A rack shelf of 1.2 mm stainless sheet must not dish when somebody sets 15 kg down in its middle. Design the rib that goes under it, running front to rear on the centreline and joined to the sheet for good. Two cross members of the rack bound its length, with inner faces 542 mm apart, and the shelf's folded edge hides only what stays within 12.8 mm of the sheet's underside. Take 150 N at mid-span, as if shelf and rib rested on the cross members alone. Shelf and rib are wiped down together and must not rust; 400 ribs a year are needed.

With under 13 mm of height, the metal has to sit as far from the sheet as it can. A channel with its legs up does that: welded on, it makes a closed box with the shelf as its upper side.

It is folded from the same 1.2 mm 304 as the shelf, so the two weld evenly and rust is no concern. It is 40 mm wide, 12 high and 540 long, which leaves 1 mm to each cross member for fitting.

The box's second moment is about 3,700 mm⁴. At mid-span 150 N x 542 / 4 = 20 N m gives some 36 MPa, and the sag is 0.7 mm. It needs no holes. The laser cuts a plain strip, the brake folds it twice, and brushing takes off the sharp edges.

CAD program (FreeCAD, mm):

```python
"""Shelf stiffener."""

import FreeCAD as App
import Part
from FreeCAD import Vector

SHELF_T = 1.2
STIFFENER_W = 40
STIFFENER_H = 12
STIFFENER_L = 540


def channel(width, height, length, t):
    """U channel of sheet t thick with its back on the XY plane, bent with an inner radius of t."""
    outside = Part.makeBox(width, length, height, Vector(-width / 2, -length / 2, 0))
    inside = Part.makeBox(width - 2 * t, length, height, Vector(-width / 2 + t, -length / 2, t))
    shape = outside.cut(inside)
    for z, radius in ((t, t), (0, 2 * t)):
        bends = [e for e in shape.Edges
                 if abs(e.Length - length) < 1e-4 and abs(e.CenterOfMass.z - z) < 1e-4]
        shape = shape.makeFillet(radius, bends)
    return shape


stiffener = channel(STIFFENER_W, STIFFENER_H, STIFFENER_L, SHELF_T)

result = stiffener
Part.show(result)
```
